A pool robot's charge socket faces down in a round collar. It needs a closure that keeps pool water off its contacts, opens by hand and can't get lost.

- Datum: centre of the collar's mouth. Bore 14 mm, with a 0.6 mm lead-in; outside 18.4 mm. The socket's nose is 7.3 mm up the bore.
- When the robot is closed, a filter rib crosses 2.2 mm below the mouth.
- A boss for a 2.2 mm screw is at x -27, y 18, its face level with the mouth.
- Depth 2.5 m: 25 kPa.
- Opened for every charge, often with wet hands.
- Chlorinated water.
- Yearly number: 50,000.

A push-in rubber plug suits wet hands and needs no thread. I press it in silicone with its strap and tab, so it is one piece.

The plug is 4.6 mm long, well short of the socket. Its 13.6 mm shank enters freely, and two ribs of 14.6 mm seal with 0.3 mm of squeeze at each side. It is a cup with 1.5 mm walls, open to the water, so depth presses the ribs harder on the bore.

The same pressure pushes the plug inward, and a 19 mm flange stops it at the collar's mouth. That flange is 1.8 mm thick, which leaves 0.4 mm to the filter's rib: the plug can't work loose while the robot is closed.

A tab sticks out for the fingers. On the other side a strap, 4 mm wide and 1.2 mm thick, ends in an eye for the screw.

The part in FreeCAD (millimetres):

```python
"""Charge cap."""

import math
import FreeCAD as App
import Part
from FreeCAD import Vector

DRAFT = 1
SMALL = 2.2
SOCKET_COLLAR = (14, 9.3)
BUNG_L, BUNG_WALL, BUNG_GRIP, BUNG_FLANGE_T, TETHER_T, TETHER_AT = 4.6, 1.5, 0.3, 1.8, 1.2, (-27, 18)


def turned(profile):
    """A (radius, z) profile revolved about z."""
    points = [Vector(r, 0, z) for r, z in profile]
    face = Part.Face(Part.makePolygon(points + points[:1]))
    return face.revolve(Vector(0, 0, 0), Vector(0, 0, 1), 360)


r = SOCKET_COLLAR[0] / 2
shank = r - 0.2
ribs = [point for z in (2.5, 1.3) for point in ((shank, z + 0.5), (r + BUNG_GRIP, z + 0.15), (r + BUNG_GRIP, z - 0.15), (shank, z - 0.5))]

# a cup that opens outward, so that the water presses its two ribs on the collar
cap = turned([(0, BUNG_L), (shank - 0.6, BUNG_L), (shank, BUNG_L - 0.8), *ribs, (shank, 0), (r + 2.5, 0), (r + 2.5, -BUNG_FLANGE_T), (0, -BUNG_FLANGE_T)])

# pull tab
tab = Part.makeBox(8, 14, BUNG_FLANGE_T, Vector(-4, -r - 5 - 7, -BUNG_FLANGE_T))
tab = tab.makeFillet(3, [e for e in tab.Edges if e.BoundBox.ZLength > BUNG_FLANGE_T / 2])

# tether
strap = Part.makeBox(math.hypot(*TETHER_AT), 4, TETHER_T, Vector(0, -2, -TETHER_T))
strap = strap.rotated(Vector(0, 0, 0), Vector(0, 0, 1), math.degrees(math.atan2(TETHER_AT[1], TETHER_AT[0])))
eye_at = Vector(*TETHER_AT, -TETHER_T)
eye = Part.makeCylinder(3.5, TETHER_T, eye_at)
hole = Part.makeCylinder(SMALL / 2 + 0.1, TETHER_T, eye_at)

cap = cap.multiFuse([tab, strap, eye]).removeSplitter()

pocket_r = shank - BUNG_WALL
pocket_h = BUNG_L - BUNG_WALL + BUNG_FLANGE_T
pocket = Part.makeCone(pocket_r, pocket_r - pocket_h * math.tan(math.radians(DRAFT)), pocket_h, Vector(0, 0, -BUNG_FLANGE_T))

result = cap.cut(hole).cut(pocket).removeSplitter()
Part.show(result)
```
